This rail carries the outer ends of a vibraphone's 22 natural bars, about 40 N in all, and may be leaned on with 300 N. It runs at 8.1° to the keyboard's length. Along the keyboard from the rail's middle, 25 steel posts stand on its top at 597 and 584 mm, then every 63 mm to 269, every 57 to 98, every 51 to −259, every 45 to −574, and at −587. Each has a tang 8 x 2.5 mm and 11 mm long, set square to the keyboard, not to the rail. The end blocks' faces are at ±620 mm. On each, a hanger 21 mm wide inside has an open slot for a 6 mm cross pin at ±592 mm, 20 mm below the rail's top. The rail must lift out by hand and rock 3.9°. Indoors, 300 a year.

Maple, sawn and routed, then painted black: it holds glued posts well and has its grain along the length. The section is 20 x 75 mm, so it has 0.5 mm of play on each side in the hangers. With 300 N at mid-span the bending moment is 90 N·m, which gives about 6 MPa at a mortise, the weakest section.

The 25 mortises are 2.5 mm wide, 9.9 mm long and 12 mm deep, with round ends for the cutter. They are turned 8.1° from square to the rail, so the posts face the bars squarely. Each pin hole is 6.1 mm and starts 17 mm down, which leaves 5 mm of wood under the nearest mortises.

The ends stop 10 mm short of the blocks and are cut parallel to them. Rocking by 3.9° moves the lower corner out by under 4 mm, so it stays clear. A shallow groove crosses the outer face at the middle.

CAD program (CadQuery, mm):

```python
"""Rear outer rail."""

from math import atan, degrees, hypot
import cadquery as cq

LOW, HIGH = 1, -1  # the two ends
ENDS = (LOW, HIGH)
BAR_GAP = 6
LOW_EDGE, TAPER = 581, 0.18
WIDTHS = [57] * 5 + [51] * 3 + [45] * 7 + [39] * 7
OUTER = 0.79
POST_T = 2.5
LAST_POST = 13
MORTISE_L = 7.4
MORTISE_DEPTH = 12
FRAME_TOP = 815
RAIL_T, RAIL_END, RAIL_H = 20, 610, 75
SEAM_W, SEAM_DEPTH = 1.5, 0.8
PIN_D = 6
PIN_X = 592
PIN_Z = 795
NATURAL_X = [LOW_EDGE - sum(WIDTHS[:k]) - k * BAR_GAP - w / 2 for k, w in enumerate(WIDTHS)]


def skew(share):
    return degrees(atan(share * TAPER))


def run(share, x):
    """The distance along the rail for a distance x along the keyboard, both from the rail's middle."""
    return x * hypot(1, share * TAPER)


def post_xs():
    """A post each side of every bar, and one more at each end that turns the cord on which the bars hang."""
    xs = sorted({x + way * (width + BAR_GAP) / 2 for x, width in zip(NATURAL_X, WIDTHS) for way in ENDS})
    return [xs[0] - LAST_POST, *xs, xs[-1] + LAST_POST]


share = OUTER

half, t, lean = run(share, RAIL_END), RAIL_T / 2, RAIL_T / 2 * share * TAPER
rail = (
    cq.Workplane("XY")
    .polyline([(-half - lean, -t), (half - lean, -t), (half + lean, t), (-half + lean, t)])
    .close()
    .extrude(-RAIL_H)
)

mortises = (
    cq.Workplane("XY")
    .pushPoints([(run(share, x), 0) for x in post_xs()])
    .slot2D(MORTISE_L + POST_T, POST_T, 90 - skew(share))
    .extrude(-MORTISE_DEPTH)
)

seam = cq.Workplane("XY", origin=(0, t, 0)).rect(SEAM_W, 2 * SEAM_DEPTH).extrude(-RAIL_H)

pin_holes = (
    cq.Workplane("XZ", origin=(0, t, 0))
    .pushPoints([(end * run(share, PIN_X), PIN_Z - FRAME_TOP) for end in ENDS])
    .circle((PIN_D + 0.1) / 2)
    .extrude(RAIL_T + 3)
)

result = rail.cut(mortises).cut(seam).cut(pin_holes)
```
